A welding arm hangs from a carriage under a cantilever beam. The beam's outer part, 2,388 mm long, is a welded box with two flat chords, and this part is its side wall. Heights are from the lower chord's underside, lengths from the inner joint.

- Chords: 12 mm thick and 440 mm wide; the upper one's top is at +397 mm.
- The carriage's upper face passes at −69 mm. Between it and the chord lie the rails and rack, which need shelter from spatter.
- The inner end is welded to the next side wall, and the outer end to an end plate.
- A cable tray hangs on one wall by M6 screws at +7 mm, at 15, 515, 965, 1,465 and 2,365 mm.
- Bending at the inner joint: about 15 kN·m. Little sag is allowed.
- 80 a year.

The wall has two jobs: to be the web of the box, and to be a skirt over the rails. So I let it run 63 mm below the lower chord, which leaves 6 mm above the moving carriage. With the 397 mm up to the chord's top, that makes a plate 460 mm high.

It is 10 mm thick. Two such walls with the chords give about 5.6 × 10⁸ mm⁴, and at the joint the bending stress is 15 × 10⁶ / 2.26 × 10⁶ = 7 MPa. Stiffness sets the section, not strength. Ten millimetres also holds an M6 thread directly, so the tray needs no nuts inside a closed box.

The plate is laser-cut from S355 in one length. Eight M6 holes lie in the tray's row, of which the tray uses five, and both walls are cut alike. The row lies against the lower chord's edge, which backs the holes. The wall has no others: nothing else is screwed to it, and a hole between the chords would open the box to damp and spatter.

The part in build123d (millimetres):

```python
"""Tip side plate, drawn lying flat.

x = 0 is the middle of its length, and the inner joint is at x = +1194. y = 0 is its lower edge, 63 below the lower chord's underside.
The constants are places in the machine, where the inner joint is at -1890 and the lower chord's underside at a height of 3293.
"""

from build123d import *

CUT = Mode.SUBTRACT


def row(count, pitch):
    return [(k - (count - 1) / 2) * pitch for k in range(count)]


BEAM_TIP = -4278
BEAM_SPLICE = -1890
BEAM_Z = (3230, 3690)
BEAM_T = 10
SIDE_HOLES = [(-2380 + at + x, 3300) for at in row(4, 950) for x in row(3, 450)]  # tapped, along the lower edge


def block(x, y, z, mode=Mode.ADD):
    """A box between limits."""
    with Locations((sum(x) / 2, sum(y) / 2, sum(z) / 2)):
        Box(abs(x[1] - x[0]), abs(y[1] - y[0]), abs(z[1] - z[0]), mode=mode)


def about(size, middle=0):
    return (middle - size / 2, middle + size / 2)


def rod(d, z0, z1, mode=Mode.ADD):
    with Locations((0, 0, (z0 + z1) / 2)):
        Cylinder(d / 2, abs(z1 - z0), mode=mode)


def bore(d, z0, z1):
    rod(d, z0, z1, CUT)


def holes(points, d, z0, z1):
    with Locations(*points):
        bore(d, z0, z1)


def middle(limits):
    return sum(limits) / 2


def span(limits):
    return limits[1] - limits[0]


def shifted(points, origin):
    return [(x - origin[0], y - origin[1]) for x, y in points]


TIP_X = (BEAM_TIP, BEAM_SPLICE)


def on_side_plate(points, limits):
    return shifted([(x, z) for x, z in points if limits[0] < x < limits[1]], (middle(limits), BEAM_Z[0]))


with BuildPart() as p:
    block(about(span(TIP_X)), (0, span(BEAM_Z)), (0, BEAM_T))
    holes(on_side_plate(SIDE_HOLES, TIP_X), 6, 0, BEAM_T)

result = p.part
```
